A plastic cover on our robot has a small ledge at each rear corner, and the ledge needs a support with a screw point. The support stands on a spur of the frame's steel side wall.

Heights are from the spur's lower edge, distances outward from the wall's inner face. The spur is 16 mm high and 8 mm thick, and its inner face is free for the support. The ledge's underside is level, 80 mm up. Its M5 screw comes down from above, 15 mm outward.

Under the ledge sits a switch's contact block: its top is at 56 mm and its nearest edge 10 mm outward. Leave it free, with its cable.

People lean on the cover, so allow 200 N straight down at the screw. Indoor use. Quantity: 400 a year.

The load comes down 15 mm outward of the wall's inner face, but the contact block fills the space below. So the support rises inside the wall's line and reaches out above the block: an upside-down L.

It is one strip of 4 mm S355, 24 mm wide, laser-cut and bent once with a 4 mm inside radius. The post's outer face lies flat on the spur, with 16 × 24 mm of contact to weld round. The top flange is at 80 mm, and its underside clears the block by 76 − 56 = 20 mm.

The screw is 17 mm from the post's middle plane, so 200 N bends the post with 3.4 N m. The stress is 3,400/(24 × 4²/6) = 53 MPa, well within S355.

The M5 thread is cut straight into the 4 mm flange, five turns of it, which is enough for a screw that only holds a plastic cover.

The part in CadQuery (millimetres):

```python
"""Notch bracket. Carries the rear cover's ledge, over the contact block of the switch beside it.
The part's z = 0 is the spur's lower edge; its y = 0 is the post's middle plane, 2 mm inside the wall's inner face, and +Y points outward.
LEDGE_Z and CASTER_H (the spur's lower edge) count from the floor, NOTCH_SCREW and POST_Y from the robot's middle."""

import cadquery as cq

WALL = 3
LEDGE_Z = 171
NOTCH_SCREW = (345, 171)
POST_W, POST_T, POST_Y, POST_FLANGE = 24, 4, 154, 26
CASTER_H = 88

POST_H, POST_SCREW = LEDGE_Z - WALL - CASTER_H, NOTCH_SCREW[1] - POST_Y

# A strip bent in YZ, with an inside radius of one thickness
bracket = (
    cq.Workplane("YZ")
    .polyline([
        (-POST_T / 2, 0),
        (-POST_T / 2, POST_H),
        (POST_FLANGE, POST_H),
        (POST_FLANGE, POST_H - POST_T),
        (POST_T / 2, POST_H - POST_T),
        (POST_T / 2, 0),
    ])
    .close()
    .extrude(POST_W / 2, both=True)
    .faces("<Y").edges(">Z").fillet(2 * POST_T)
    .edges(cq.selectors.NearestToPointSelector((0, POST_T / 2, POST_H - POST_T))).fillet(POST_T)
    .faces(">Z").workplane(origin=(0, POST_SCREW, POST_H))
    .hole(5, POST_T)
)

result = bracket
```
